Four seed rows hang under a round arm tube and are slid along it by hand to set their spacing. Your part joins a row's hopper to the tube. We make 400 a year.

All sizes are from the tube's axis. The tube is 40 mm with a 2 mm wall. A cap closes over it from above, with two M4 screws 25 mm fore and aft of the axis. The hopper's plastic roof lies 24 mm below the axis. A threaded plate inside it takes four M4 screws, 50 mm apart along the tube and 34 mm across. The roof is flat for 78 mm along the tube, and the filler's slope meets its plane 32.8 mm aft of the axis.

A 5.2 mm slot along the tube's underside is there to keep the row upright. Leads run inside the tube, so nothing may stand out into its bore. The row weighs 8.4 kg at its rated load; allow 170 N at landing.

The row must grip when clamped and slide when loosened, so I separate the two jobs. A block 20 mm long holds the tube in a half bore, and a wide flange takes the four screws and clamps the plastic roof.

The flange is 76 x 60 mm and 3.9 mm thick, which leaves 0.1 mm under the tube: only the short block clamps. The block stops 0.5 mm below the tube's middle, so the cap can draw tight. Its two M4 threads end 11 mm below the axis, which makes them 10.5 mm deep.

A reamed 4.97 mm hole through the floor of the bore takes a pressed 5 mm pin that runs in the tube's slot. The floor is 4 mm thick, so a pin 6 mm long ends flush with the inside of the 2 mm tube wall, clear of the leads.

170 N is little for 6061-T6; geometry sets the sizes. Block, flange and bore come from one piece of bar in three milling set-ups, which suits 400 a year.

CAD program (CadQuery, mm):

```python
"""Hanger. Its origin is the cross tube's axis."""

import cadquery as cq

TUBE_D, TUBE_WALL = 40, 2           # standard 40 mm arm tube
CLAMP_W, CLAMP_L = 60, 20
CLAMP_GAP = 0.5                     # each half stops short of the tube's middle
CLAMP_SCREW = 25                    # screws each side of the tube
PIN_SEAT = 4.97
PIN_L = 6
M4_CLEAR = 4.5
M4_CORE = 3.3
HANGER_H = TUBE_D / 2 - TUBE_WALL + PIN_L                       # the guide pin ends flush with the tube's bore
HANGER_L, HANGER_T, HANGER_HOLES, HANGER_THREAD = 76, HANGER_H - TUBE_D / 2 - 0.1, (50, 34), 11
UP = (True, True, False)

XY = cq.Workplane("XY")
SCREWS = [(0, -CLAMP_SCREW), (0, CLAMP_SCREW)]

base = cq.Workplane("XY", origin=(0, 0, -HANGER_H))
tube = cq.Workplane("YZ").circle(TUBE_D / 2).extrude(HANGER_L, both=True)

hanger = (
    base.box(HANGER_L, CLAMP_W, HANGER_T, centered=UP)
    .union(base.box(CLAMP_L, CLAMP_W, HANGER_H - CLAMP_GAP, centered=UP))
    .cut(tube)
    .copyWorkplane(XY)
    .rarray(*HANGER_HOLES, 2, 2)
    .hole(M4_CLEAR, HANGER_H)
    .copyWorkplane(XY)
    .pushPoints(SCREWS)
    .hole(M4_CORE, HANGER_H)
    .copyWorkplane(XY)
    .pushPoints(SCREWS)
    .hole(4, HANGER_THREAD)
    .copyWorkplane(XY)
    .pushPoints([(0, 0)])
    .hole(PIN_SEAT, HANGER_H)
)

result = hanger
```
